Two neighbouring arms of a cross-shaped microrobot, at right angles, need a light tie between their outer ends, on the underside.

- Each end is glued to a round seat, 1.1 mm across, centred 12.25 mm from the robot's centre along its arm and 0.55 mm off the arm's middle, toward the other arm.
- Take heights from the arm's flat face, away from the arm. The tie's near face lies at 0.29 mm.
- On its way it crosses each arm's side wall, 1.24 to 1.4 mm off the arm's middle. The wall's edge slopes from 0.02 mm high at 12.8 mm from the centre to 0.47 mm at 10.0 mm. The tie must not touch it.
- One end also carries a 1.6 mm reflective bead with a flat of about 0.9 mm.
- Load: a pull of up to 0.2 N at 330 Hz. It need not resist push.
- Ten a year.

The seats fix the length: (12.25 - 0.55) × √2 = 16.55 mm between centres. Between them a plain strip will do, laser-cut from 0.16 mm phenolic laminate.

The sloping walls limit its width. The strip crosses them at 45°, so a wider one reaches further up the slope. At 0.35 mm it just clears the edge; at 0.4 mm it would touch. The clearance is under 0.01 mm, so the glue under the ends must not be squeezed thinner than planned.

The pull is no trouble: 0.2/(0.35 × 0.16) = 3.6 MPa. In push so slender a strip would bow, which the brief allows.

Each end is a 1.1 mm disc that covers its seat fully, for the most glue area. It also gives the bead's flat enough room.

The part in build123d (millimetres):

```python
"""Lower brace. The origin is midway between the seats, on the face away from the arms; z points toward the arms."""

from math import sqrt
from build123d import *

CARBON = 0.16
BRACE_W, BRACE_END, SEAT_D = 0.35, (12.25, 0.55), 1.1  # a seat's place: along the arm from the robot's centre, and off the arm's middle
BRACE_L = (BRACE_END[0] - BRACE_END[1]) * sqrt(2)
PERCH = (3.9, 0.8)  # a side pad for a further bead, left out of this part
perch = False

with BuildPart() as piece:
    with BuildSketch():
        Rectangle(BRACE_L, BRACE_W)
        with GridLocations(BRACE_L, 0, 2, 1):
            Circle(SEAT_D / 2)
        if perch:
            with Locations((-PERCH[0], 0)):
                SlotCenterPoint((0, PERCH[1] / 2), (0, PERCH[1]), SEAT_D)
    extrude(amount=CARBON)

result = piece.part
```
